This is the front half of a robot's left shoulder frame; a back plate stands behind it, 41 mm clear. From the lower of two 12 mm spine dowels, x outward and z up: the upper dowel is at (0, 40), the arm's 8 mm hinge pin at (117, 192), and the lift drive's 10 mm trunnion at (75, 48). That drive's 8 mm piston pin must go in from the front at (76, 213). The head's nod drive hangs on a 10 mm trunnion along x, at z = 113 midway between the plates, and above z = 57 it fills x < -6.5, and above z = 155 its fork spreads outward midway between the plates. The spine fills the gap between the plates for x < 11, up to z = 51, and the arm's knuckle, 22 mm across, fills it round the hinge pin. Neck screws of 3.9 mm enter from the front at (7, 178) and (7, 195), breast-bracket screws of 2.9 mm at (12, 104) and (12, 162). Cables are tied to its front. A pull on the hand gives this plate 27 N m about the dowels and 700 N at the hinge. Forty a year.

The shape combines a plate, posts and a web, and only forty are needed, so I print it in nylon powder and ream the bores that matter.

The plate is 6 mm thick. On dowels 40 mm apart, 27 N m makes 675 N each, or 9.4 MPa of bearing. The hinge lug reaches beyond the plate, so its root is a deep gusset, ribbed to 10.5 mm. Where the rib ends the lug is 33 mm deep and 6 mm thick; 700 N acting 13 mm further out bends it there with about 8 MPa. PA12 breaks near 48.

An 11 mm web runs back to the other plate and makes one beam of the two. It also carries the nod drive's trunnion. Two round posts, 14 mm across, hold the plates apart further out, and the back plate is screwed to posts and web.

A 9 mm hole lets the piston pin in. The plate is thickened to 10 mm behind the neck screws, and pairs of slots take the cable ties.

The part in CadQuery (millimetres):

```python
"""Left front plate, where it stands in the robot: x from the robot's middle, y to the rear, z up from the floor.
The lower spine dowel, from which the brief measures, is at x = 27, z = 1312."""

import math
import cadquery as cq

LEAD_IN = 0.5
RUN = 0.3
LIGHT = (2.9, 13)
HEAVY = (3.9, 16)
PIN_D = 8
DOWELS = {"Frame": (12, 6, 16, 1.6), "Arm": (8, 4, 12, 1)}  # tapped at both ends: diameter, thread, the screws' length, the washers' thickness
DOWEL_FIT = 0.03
POSE = {"left": ((3, -1, -4, 69, 38), (2, 2, 8, 2, 4)), "right": ((3, 0, 8, 43, 43), (24, 14, 26, 19, 20))}
TRUNNION_D = 10
CHEEK = 20.5
PLATE_T = 6
FRAME_Y = 40
FRONT_TIES = {"front": (70, 1325), "stem": (52, 1385), "rib": (55, 1472)}
FRONT_Y, BACK_Y = FRAME_Y - CHEEK - PLATE_T, FRAME_Y + CHEEK + PLATE_T
SPINE_TOP = 1363
SPINE_DOWELS = [(27, 1312), (27, 1352)]
PLATE_TOP = 1515
WEB_T = 11
LIFT, LIFT_LEVER, LIFT_TRUNNION = (144, 1504), (46, 150), (102, 1360)  # hinge (x, z); lever's length and angle
LUG_D, LUG_RIB, LUG_ROOT = 24, 4.5, [(114, 1481), (123, 1493), (131, 1493), (131, 1526), (112, 1537), (94, 1537), (78, 1515)]  # the lugs that carry an arm
NOD_TRUNNION_Z = 1425


def across(y):
    """The workplane square to y. Its coordinates are (x, z), and a negative extrusion runs to the rear."""
    return cq.Workplane("XZ", origin=(0, y, 0))


def boss(spots, d, start, end):
    return across(start).pushPoints(spots).circle(d / 2).extrude(start - end)


def slab(outline, start, end):
    """An extruded polygon."""
    return across(start).polyline(outline).close().extrude(start - end)


def seat(d, floor, mouth, at):
    """A bore along y with a lead-in at its mouth."""
    profile = [(0, floor), (d / 2, floor), (d / 2, mouth - LEAD_IN), (d / 2 + LEAD_IN, mouth), (0, mouth)]
    return (
        cq.Workplane("XY", origin=(at[0], 0, at[1]))
        .polyline(profile)
        .close()
        .revolve(360, (0, 0), (0, 1))
    )


def polar(r, angle, about=(0, 0)):
    return about[0] + r * math.cos(math.radians(angle)), about[1] + r * math.sin(math.radians(angle))


def pilots(screw, spots, start, way):
    """Pilot holes from the screws' heads at y = start; way is 1 to the rear and -1 to the front."""
    d, length = screw
    return boss(spots, round(0.79 * d, 1), start, start + way * (length + 1))


SPACER_SPOTS, WEB_SPOTS = [(69, 1400), (69, 1494)], [(CHEEK + 6, 1376), (CHEEK + 6, 1448)]
COLUMN_SPOTS = [(34, 1490), (34, 1507)]
STERNUM_SPOTS = [(39, 1416), (39, 1474)]


def shoulder_plate(y0, y1):
    """The lug is a deep gusset, ribbed at its root."""
    outline = [(CHEEK, SPINE_TOP + 6), (12, SPINE_TOP), (12, 1299), (92, 1299), (114, 1340), (114, PLATE_TOP), (CHEEK, PLATE_TOP)]
    profile = cq.Sketch().polygon([*outline, outline[0]]).vertices().fillet(4)
    gusset = [LUG_ROOT[2], polar(LUG_D / 2 - 0.1, -90, LIFT), polar(LUG_D / 2 - 0.1, 60, LIFT), LUG_ROOT[3]]
    return (
        across(y0)
        .placeSketch(profile)
        .extrude(y0 - y1)
        .cut(boss(SPINE_DOWELS, DOWELS["Frame"][0] + DOWEL_FIT, y0, y1))
        .union(slab([*LUG_ROOT, (90, 1484)], y0, y1 + LUG_RIB))
        .union(slab(gusset, y0, y1))
        .union(boss([LIFT], LUG_D, y0, y1))
        .cut(seat(PIN_D, y0, y1, LIFT))
        .cut(boss([LIFT_TRUNNION], TRUNNION_D + RUN, y0, y1))
        .cut(boss([(72, 1446)], 34, y0, y1))
    )


def make_front_plate():
    plate = shoulder_plate(FRONT_Y, FRONT_Y + PLATE_T)
    plate = plate.union(boss(SPACER_SPOTS, 14, FRONT_Y, FRAME_Y + CHEEK))

    # this web makes one beam of both plates
    web_bottom, web_top = SPINE_TOP + RUN, NOD_TRUNNION_Z + 32
    web = cq.Workplane("XY", origin=(CHEEK, FRONT_Y, web_bottom)).box(
        WEB_T, FRAME_Y + CHEEK - FRONT_Y, web_top - web_bottom, centered=False
    )
    plate = plate.union(web)

    # the piston's pin goes in here
    pin = polar(LIFT_LEVER[0], LIFT_LEVER[1] + POSE["left"][0][0], LIFT)
    plate = plate.cut(boss([pin], PIN_D + 1, FRONT_Y, FRAME_Y))

    nod_trunnion = (
        cq.Workplane("YZ", origin=(CHEEK, FRAME_Y, NOD_TRUNNION_Z))
        .circle((TRUNNION_D + RUN) / 2)
        .extrude(WEB_T)
    )
    plate = plate.cut(nod_trunnion)

    column_pad = across(FRONT_Y).center(34, (1490 + 1507) / 2).slot2D(1507 - 1490 + 11, 11, 90).extrude(-10)
    plate = plate.union(column_pad)

    # Two slots for a cable tie through the plate; the loom lies between them along z
    tie_slots = (
        across(FRONT_Y)
        .pushPoints([(x + dx, z) for x, z in FRONT_TIES.values() for dx in (-5, 5)])
        .rect(2.6, 5)
        .extrude(-PLATE_T)
    )
    return (
        plate.cut(tie_slots)
        .cut(pilots(HEAVY, SPACER_SPOTS + WEB_SPOTS, BACK_Y, -1))
        .cut(pilots(HEAVY, COLUMN_SPOTS, FRONT_Y - 8, 1))
        .cut(pilots(LIGHT, STERNUM_SPOTS, FRONT_Y - 7, 1))
    )


result = make_front_plate()
```
